We need the hollow upright shaft on which a 45 kg camera turret hangs and pans under an aircraft's nose. Heights are from the top face of the yoke plate that carries the cameras.

The plate is screwed on from below by six M5 on a 72 mm circle, reaching 8 mm up. A fixed housing begins at 14 mm. On the shaft sit a 6010 bearing (50 mm bore) from 14 to 30 mm, a motor rotor (45 mm bore, bonded) from 60 to 80 mm, and a 6008 bearing (40 mm bore) from 90 to 105 mm. A clamp ring on three M3 screws on a 32 mm circle presses the upper inner ring down; its pilot needs the last 2 mm of that bore.

A slip ring 23.9 mm across hangs inside, down to 66 mm. Its cables leave sideways just above the plate: one of 3 mm on one side, one of 3 mm and one of 2.5 mm together on the other. The launch pulls at 8 g, 196 mm below the plate's face. Build 20 a year.

The launch sets the strength: 45 × 9.81 × 8 = 3.53 kN, acting 218 mm below the middle of the lower bearing, is 770 N m. There the shaft is 50 mm outside and 26 mm inside, with a section modulus of 11,400 mm³. The stress is 68 MPa, about a quarter of 6061-T6's yield, so steel would only add weight.

The outside steps down from the plate upward, so bearing, rotor and second bearing all go on from the top. A 57 mm shoulder holds the lower inner ring. The upper shoulder ends at 89.5 mm, half a millimetre short of its bearing, so that the clamp can draw both bearings free of play. The shaft stops at 102 mm. At 103 mm, just where the clamp's 2 mm pilot ends, the pilot would land on the shaft before the bearings are drawn tight; now it has 1 mm of room, more than the half millimetre at the shoulder.

A 90 mm flange, 8 mm thick, takes the six M5 threads. A 6 mm cross hole through it lets the cables out. The two that share a side would fill a 5.5 mm hole: 3 + 2.5 = 5.5 mm, with no room to draw them through. At 6 mm they have 0.5 mm of room, and 1 mm of flange is left above and below. The bore narrows to 24 mm to hold the slip ring.

Turning from both ends, then a drill jig, makes it.

CAD program (CadQuery, mm):

```python
"""Pan shaft."""

import cadquery as cq

PAN_MOTOR_Z, PAN_TOP = 60, 105
PAN_SHAFT = (0, ((90, 8), (57, 14), (50, 31), (48, PAN_MOTOR_Z), (44.95, 89.5), (40, PAN_TOP - 3)), ((26, 50), (24, PAN_TOP - 3)))  # ends 1 mm below the clamp's pilot
LEAD_IN = 0.4


def turned_outline(sizes):
    """The outside and the inside of a turned piece as (radius, z), with a lead-in on every edge that stands out."""
    start, lines = sizes[0], []
    for steps, out in ((sizes[1], 1), (sizes[2], -1)):
        points, low = [], start
        for k, (diameter, high) in enumerate(steps):
            r = diameter / 2
            proud = [not 0 <= j < len(steps) or out * (diameter - steps[j][0]) > 0 for j in (k - 1, k + 1)]
            points += [(r - out * LEAD_IN, low), (r, low + LEAD_IN)] if proud[0] else [(r, low)]
            points += [(r, high - LEAD_IN), (r - out * LEAD_IN, high)] if proud[1] else [(r, high)]
            low = high
        lines.append(points)
    return lines


outside, inside = turned_outline(PAN_SHAFT)
shaft = cq.Workplane("XZ").polyline(outside + inside[::-1]).close().revolve(360, (0, 0, 0), (0, 1, 0))

flange_holes = cq.Workplane("XY").polarArray(72 / 2, 30, 360, 6).circle(5 / 2).extrude(8)
clamp_holes = cq.Workplane("XY", origin=(0, 0, PAN_TOP - 3)).polarArray(32 / 2, 0, 360, 3).circle(3 / 2).extrude(-8)
cable_bore = cq.Workplane("YZ", origin=(0, 0, 4)).circle(6 / 2).extrude(50, both=True)  # passes a 3 mm and a 2.5 mm cable side by side

result = shaft.cut(flange_holes).cut(clamp_holes).cut(cable_bore)
```
